The operator's controls sit on the removable top of a control box, 258 × 400 mm outside. Measured from the box's centre, two M4 studs stand 4.8 mm out of the wall-side face at ±150 mm along its length, 9.3 mm below the rim, and two M4 threads lie opposite them in the aisle face. Six 22 mm controls to IEC 60947-5-1 reach 42 mm down, among them an emergency stop that must be quick to reach from the aisle; a relay 98 to 120 mm to the aisle side and 32 to 132 mm to the near end fills the box almost to its rim. Box and cover are both powder-coated, the cover needs an earth stud, and it is opened for service. Twenty are made in a year.

Folded from 1.21 mm DC01, this is a shallow tray with a 20 mm skirt that overlaps the box and keeps lint out.

It hooks on rather than taking four screws. Both long skirts have 5 mm holes. Those on the wall side go over the studs with the lid tilted; then the aisle side swings down and takes two screws. For this the lid is 1.6 mm wider inside than the box, all of it on the stud side, so the aisle skirt is screwed flat against its wall. Lengthwise it has 0.5 mm a side, which also leaves room for the powder coats.

The controls have 22.3 mm holes and keep clear of the relay. The emergency stop is nearest the aisle, 41 mm from the skirt, where the fold stiffens the sheet. A 56 mm notch in the near skirt gives fingers a hold, and a 4 mm hole takes the earth stud.

The part in build123d (millimetres):

```python
"""Box lid. Lies on its top face, as it is folded.

The origin is the middle of that face, 0.8 mm to the wall side of the box's centre; x points to the aisle, y to the near end.
"""

from build123d import *

SHEET_18 = 1.21
CLEAR = {3: 3.4, 4: 4.5, 5: 5.5, 6: 6.6, 8: 9, 10: 11}  # ISO 273
COVER_PLAY = 0.5  # at each end of the lid, between skirt and box
BOX_W = 258
BOX_L = 400
LID_H = 20
LID_SCREW_Y, LID_SCREW_DROP, LID_PLAY = 150, 12, 1.6  # the lid hooks on two studs, with that play, and is screwed flat against the aisle wall
CONTROL_HOLE = 22.3  # IEC 60947-5-1
STOP_AT, RED_AT, GREEN_AT, RESET_AT, DIALS_AT = (90, 0), (45, -95), (45, 0), (-100, -95), ((5, 0), (-45, 10))
LID_NOTCH = (56, 6)
LID_EARTH = (100, 160)
WAYS = {"+X": (0, 90, 0), "-X": (0, -90, 0), "+Y": (-90, 0, 0), "-Y": (90, 0, 0), "+Z": (0, 0, 0), "-Z": (180, 0, 0)}
DOWN = (Align.CENTER, Align.CENTER, Align.MAX)
RISING = (Align.CENTER, Align.MIN)
BOTH = (-1, 1)


def at(x, y, z, way="+Z", sign=1):
    """A place whose own z points that way, or against it."""
    if sign < 0:
        way = ("-" if way[0] == "+" else "+") + way[1]
    return Location((x, y, z), WAYS[way])


def drilled(d, depth, places):
    with Locations(*places):
        Cylinder(d / 2, depth, align=DOWN, mode=Mode.SUBTRACT)


def block(length, width, height, place=(0, 0, 0), r=0, mode=Mode.ADD):
    with BuildSketch(Plane(place)) as outline:
        if r:
            RectangleRounded(length, width, r)
        else:
            Rectangle(length, width)
    extrude(outline.sketch, height, mode=mode)


def bend_radius(t):
    return round(1.3 * t * 2) / 2


def setback(t):
    return bend_radius(t) + t


def flange(plane, start, end, angle, t, length=0, wider=0, outline=None):
    """An edge flange on the sheet that lies on plane, left of start to end; a positive angle folds up. Gives the flange's plane, whose y runs away from the bend."""
    a, b, up = plane.from_local_coords(start), plane.from_local_coords(end), plane.z_dir
    along = (a - b).normalized()
    hinge = Axis(a + up * setback(t), along) if angle > 0 else Axis(a - up * bend_radius(t), -along)
    revolve(Face(Wire.make_polygon([a, b, b + up * t, a + up * t])), hinge, abs(angle))
    origin = hinge.position + ((a + b) / 2 - hinge.position).rotate(Axis((0, 0, 0), hinge.direction), abs(angle))
    folded = Plane(origin, x_dir=along, z_dir=up.rotate(Axis((0, 0, 0), hinge.direction), abs(angle)))
    with BuildSketch(folded) as flat:
        if outline:
            Polygon(*[tuple(folded.to_local_coords(Vector(p)))[:2] for p in outline], align=None)
        else:
            Rectangle((a - b).length + 2 * wider, length, align=RISING)
    extrude(flat.sketch, t, dir=folded.z_dir)
    return folded


def tray(length, width, height, t):
    """A floor with four walls and closed corners, by its outer sizes."""
    x, y = length / 2 - setback(t), width / 2 - setback(t)
    block(2 * x, 2 * y, t)
    rim = [(-x, -y), (x, -y), (x, y), (-x, y)]
    for start, end in zip(rim, rim[1:] + rim[:1]):
        flange(Plane.XY, start, end, 90, t, height - setback(t), wider=bend_radius(t) - 0.3)


CONTROLS = (STOP_AT, RED_AT, GREEN_AT, RESET_AT, *DIALS_AT)

t, wide, long = SHEET_18, BOX_W + 2 * SHEET_18 + LID_PLAY, BOX_L + 2 * (SHEET_18 + COVER_PLAY)
with BuildPart() as lid:
    tray(wide, long, LID_H, t)
    with BuildSketch(Plane.XZ.offset(-long / 2)):  # finger notch in the near skirt
        with Locations((0, LID_H)):
            RectangleRounded(LID_NOTCH[0], 2 * LID_NOTCH[1], 4)
    extrude(amount=t, mode=Mode.SUBTRACT)
    drilled(CONTROL_HOLE, t, [at(x, -y, t) for x, y in CONTROLS])
    drilled(4, t, [at(LID_EARTH[0], -LID_EARTH[1], t)])
    drilled(CLEAR[4] + 0.5, wide, [at(wide / 2, s * LID_SCREW_Y, LID_SCREW_DROP, "+X") for s in BOTH])

result = lid.part
```
